- Job: carries a finger's push from the back of a small drone to a switch on the circuit board inside.
- Datum: the board's top face, on the switch's axis.
- Switch: body 6 x 6 mm and 3.5 mm high; round plunger 3.5 mm across, ending at 13 mm. It moves 0.25 mm under about 2 N and springs back by itself.
- Shell above: a round hole of 9.4 mm on the same axis. Its underside is at 17.4 mm near the hole and its outer face at about 18.9 mm.
- The key should end about level with the outer face.
- It is fitted to the switch before the shell comes down, and must not come out through the hole afterwards.
- Dry indoor and garden use.
- 200,000 a year.

The switch already has its spring and its stop, so the key only has to reach it and stay captive. I make it as one round ABS injection moulding.

The head is 8.8 mm across, which leaves 0.3 mm all round in the hole, and ends at 19.0 mm, about level with the shell. Below it a flange of 10.6 mm is too wide for the 9.4 mm hole, so the key cannot be pulled out. The flange's top is at 16.95 mm, just under the shell.

A tube with a 1 mm wall runs down over the plunger. Its bore is 3.46 mm, a press of 0.04 mm on the 3.5 mm plunger, with a flared mouth to start it. An inner shoulder at 13 mm rests on the plunger's end, so the finger's push does not depend on the press fit. Above the shoulder a narrower core runs on into the head and leaves 1.3 mm at the top. A shallow ring is sunk in its face.

The part in CadQuery (millimetres):

```python
"""Power key, on the switch's axis. The board's top face is at z = 31, so heights here are 31 mm more than in the brief."""

import cadquery as cq

WALL = 1.0
KEY_D = 8.8
KEY_TOP = 50
KEY_FLANGE = 47.95
BOARD_Z = 30
BOARD_T = 1.0
BOARD_TOP = BOARD_Z + BOARD_T
SWITCH_H = 13
PLUNGER_D = 3.5
PRESS = 0.04


def spin(profile):
    """Revolves a profile in (x, z)."""
    return cq.Workplane("XZ").polyline(profile).close().revolve(360, (0, 0, 0), (0, 1, 0))


seat = BOARD_TOP + SWITCH_H
r, tube = KEY_D / 2, PLUNGER_D / 2 + WALL
flange, grip = KEY_FLANGE, (PLUNGER_D - PRESS) / 2
outside = [(r, KEY_TOP), (r, flange), (r + 0.9, flange), (r + 0.9, flange - WALL), (tube + 0.1, flange - WALL), (tube, seat - 2.8)]
inside = [(grip + 0.15, seat - 2.8), (grip, seat - 2.4), (grip, seat), (1.35, seat), (1.3, KEY_TOP - 1.3), (0, KEY_TOP - 1.3)]
key = spin([(0, KEY_TOP), *outside, *inside]).faces(">Z").edges("%CIRCLE").fillet(0.3)
key = key.cut(spin([(2.6, KEY_TOP), (3.1, KEY_TOP), (3.05, KEY_TOP - 0.2), (2.65, KEY_TOP - 0.2)]))

result = key
```
